Seven strength settings of an arm support come from one cam, against which two springs pull a cross pin. Turning the cam moves the pin away from the axis and stretches the springs.

- The pin is hardened, 6 mm across, and moves only in a straight line through the cam's axis.
- At the lowest setting its near side lies 8.5 mm from the axis. Each further setting adds 2 mm.
- The settings are 45° apart, and the cam must not turn past the first or the last.
- Each setting must hold by itself under the springs, up to 770 N.
- Shaft: 10 mm, with a 3 mm key that needs 1.4 mm of depth. The key points at the fourth setting.
- Links on both sides leave 6.4 mm of width.
- Room: 26 mm round the axis. Opposite the pin a bracket stands 31.5 mm away at the lowest setting, and 2 mm nearer with each step.
- 2,000 a year, greased.

The pin rests with 770 N on a narrow edge and is dragged over it at each change, so the cam is 16MnCr5, case-hardened. It is milled from a block, broached, and ground in the bore after hardening.

Its rim has seven round seats of 3.05 mm radius, a close fit for the 6 mm pin, which spreads the load. The floors lie 8.5 to 20.5 mm from the axis. Between seats a ramp climbs to a lip that stands above the next seat. The springs must be stretched a little to leave any seat, so they hold the setting without a catch. The lips are rounded to 3 mm so the pin, which cannot turn, slides over.

A wall beside the first seat and one beside the last stop the turn. They stay within 25 mm of the axis.

The cam is 6 mm thick, which leaves 0.2 mm to each link. The keyway lies under the fourth seat, where 8 mm of steel remain. Two 7 mm holes lighten the high side.

CAD program (CadQuery, mm):

```python
"""Level cam."""

import math
import cadquery as cq

LEAD = 0.4
KEY3 = (3, 6, 1.8, 1.4)
KEY_PLAY = 0.04
CAM_T = 6
CAM_SHAFT_D = 10
CAM_PIN_D = 6
LEVELS, LEVEL_TURN, CAM_LOW, CAM_STEP, CAM_KEY = 7, 45, 8.5, 2, 3  # the keyway lies under seat CAM_KEY
CAM_HOLE_D, CAM_HOLES = 7, (11.5, (76, 128))  # they lighten its high side: their size, radius and angles
LIP_SLOPE, LIP_L, CREST_R, CAM_WALL = 7, 1.8, 3, 6  # behind each seat the cam rises again, so that the springs hold the setting


def sin(angle):
    return math.sin(math.radians(angle))


def cos(angle):
    return math.cos(math.radians(angle))


def polar(radius, angle):
    return radius * cos(angle), radius * sin(angle)


def cam_face():
    """Seven seats for the pin, each with a ramp up to the lip of the next; walls beside the first and the last one end the turn."""
    seat, last, wall = CAM_PIN_D / 2 + 0.05, LEVELS - 1, CAM_STEP * (LEVELS - 1) - 2

    def on(k, angle, radial=0.0, across=0.0):
        """From a point of seat k's arc, at an angle from its floor."""
        x = CAM_LOW + CAM_STEP * k + seat * (1 - cos(angle)) + radial
        y = seat * sin(angle) + across
        turn = LEVEL_TURN * (k - CAM_KEY)
        return cq.Vector(x * cos(turn) - y * sin(turn), x * sin(turn) + y * cos(turn), 0)

    crests = [on(k + 1, -LIP_SLOPE, LIP_L * sin(LIP_SLOPE), -LIP_L * cos(LIP_SLOPE)) for k in range(last)]
    back = [on(last, 90), on(last, 90, 0.5), on(last, 90, 0.5, CAM_WALL - seat), on(0, -90, CAM_WALL - CAM_LOW - seat, seat - CAM_WALL), on(0, -90, wall, seat - CAM_WALL), on(0, -90, wall), on(0, -90)]

    start = on(0, -90)
    outline = cq.Workplane("XY").moveTo(start.x, start.y)
    for k in range(LEVELS):
        foot = on(k, 2 * LIP_SLOPE if k < last else 90)
        outline = outline.threePointArc(on(k, 0), foot)
        if k < last:
            crest, lip = crests[k], on(k + 1, -LIP_SLOPE)
            middle = (foot.normalized() + crest.normalized()).normalized() * ((foot.Length + crest.Length) / 2)
            outline = outline.threePointArc(middle, crest).lineTo(lip.x, lip.y)
    face = cq.Face.makeFromWires(outline.polyline(back).wire().val())

    for corners, r in ((crests, CREST_R), (back[3:4], CAM_WALL), (back[2:5:2], 1.5)):
        vertices = face.Vertices()
        face = face.fillet2D(r, [min(vertices, key=lambda v: (v.Center() - corner).Length) for corner in corners])
    return face


CAM_HOLE_PLACES = [polar(CAM_HOLES[0], a) for a in CAM_HOLES[1]]

keyway = cq.Workplane("XY").box(
    CAM_SHAFT_D / 2 + KEY3[3], KEY3[0] + KEY_PLAY, CAM_T, centered=(False, True, False)
)

result = (
    cq.Workplane(obj=cq.Solid.extrudeLinear(cam_face(), cq.Vector(0, 0, CAM_T)))
    .faces(">Z")
    .workplane(origin=(0, 0, CAM_T))
    .cskHole(CAM_SHAFT_D, CAM_SHAFT_D + 2 * LEAD, 90)
    .pushPoints(CAM_HOLE_PLACES)
    .hole(CAM_HOLE_D)
    .cut(keyway)
)
```
